A laser scanner, 83 mm across and 430 g, sits on top of a hollow steel mast, 158 × 56.4 mm outside, and something must close the mast and carry it. The scanner has four M4 threads, 8 mm deep, in its base at 54 × 34 mm. Its two sockets face down between them, within 15 mm of the centre to either side, and their plugs must pass. Inside the mast, M4 nuts sit just under the top edge, 60.8 mm to each side of the centre. The scanner is fitted before the assembly goes on the mast, and has to come off again from above. It works indoors at head height, so edges should be smooth; 300 a year.

A flat plate is enough for 430 g. I laser-cut it from 4 mm 5052 aluminium, which keeps weight off the top of the mast, and coat it.

The scanner is wider than the mast is deep, so the outline is the mast's rectangle merged with a circle of 85 mm. That supports the scanner's whole rim with a 1 mm margin, and 4 mm fillets smooth the inner corners.

Four 4.3 mm holes take M4 × 10 screws from below, which leaves 6 mm of thread in the scanner. An opening of 38 × 20 mm passes the plugs. The two screws into the mast sit at 60.8 mm, outside the scanner, where a driver reaches them from above. They are countersunk, about 2.2 mm deep in the 4 mm plate, so nothing stands up to catch a sleeve.

The part in build123d (millimetres):

```python
"""Top cap."""

from build123d import *

SKIN = 1.2
HEAVY = 4
CLEAR = {3: 3.4, 4: 4.5, 5: 5.5, 6: 6.6, 8: 9}  # ISO 273 clearance holes
SINK = 2.24  # ISO 10642 countersink, in screw diameters


def both(*places):
    """Each place on the right, and its mirror image on the left."""
    return [(side * x, *rest) for x, *rest in places for side in (-1, 1)]


def grid(x, y, centre=(0, 0)):
    """The four corners of a hole pattern of x by y."""
    return [(centre[0] + i * x / 2, centre[1] + j * y / 2) for j in (-1, 1) for i in (-1, 1)]


TAB_HOLE = 17
MAST_D = 50
SLEEVE_W = 158
GLIDE_T = 2
SLEEVE_D = MAST_D + 2 * (GLIDE_T + SKIN)
CAP_SCREWS = both((SLEEVE_W / 2 - SKIN - TAB_HOLE, 0))
TOP_D = 83
TOP_SCREWS = grid(54, 34)


def panel(width, height, radius, at=(0, 0)):
    """A rectangle with round corners."""
    with BuildSketch() as face:
        with Locations(at):
            RectangleRounded(width, height, radius)
    return face.sketch


def holes(places, d, face=Plane.XY, reach=8):
    """Through holes in the wall that lies at this face."""
    with Locations(face), Locations(*places):
        Cylinder(d / 2, 2 * reach, mode=Mode.SUBTRACT)


def sunk_holes(places, screw, top):
    """Holes for ISO 10642 screws, countersunk in the face at z = top."""
    with Locations(*[(x, y, top) for x, y in places]):
        CounterSinkHole(CLEAR[screw] / 2, SINK * screw / 2, counter_sink_angle=90)


def cut(sketch, face=Plane.XY, reach=8):
    """An opening through the wall that lies at this face."""
    extrude(face * sketch, reach, both=True, mode=Mode.SUBTRACT)


with BuildPart() as part:
    with BuildSketch() as face:
        RectangleRounded(SLEEVE_W, SLEEVE_D, 2 * SKIN)
        Circle(TOP_D / 2 + 1)
        fillet(face.vertices().filter_by(lambda v: abs(v.X) < TOP_D / 2 and abs(abs(v.Y) - SLEEVE_D / 2) < 0.01), 4)
    extrude(amount=HEAVY)
    cut(panel(38, 20, 4))  # the lidar's plugs pass it
    holes(TOP_SCREWS, 4.3)
    sunk_holes(CAP_SCREWS, 4, HEAVY)

result = part.part
```
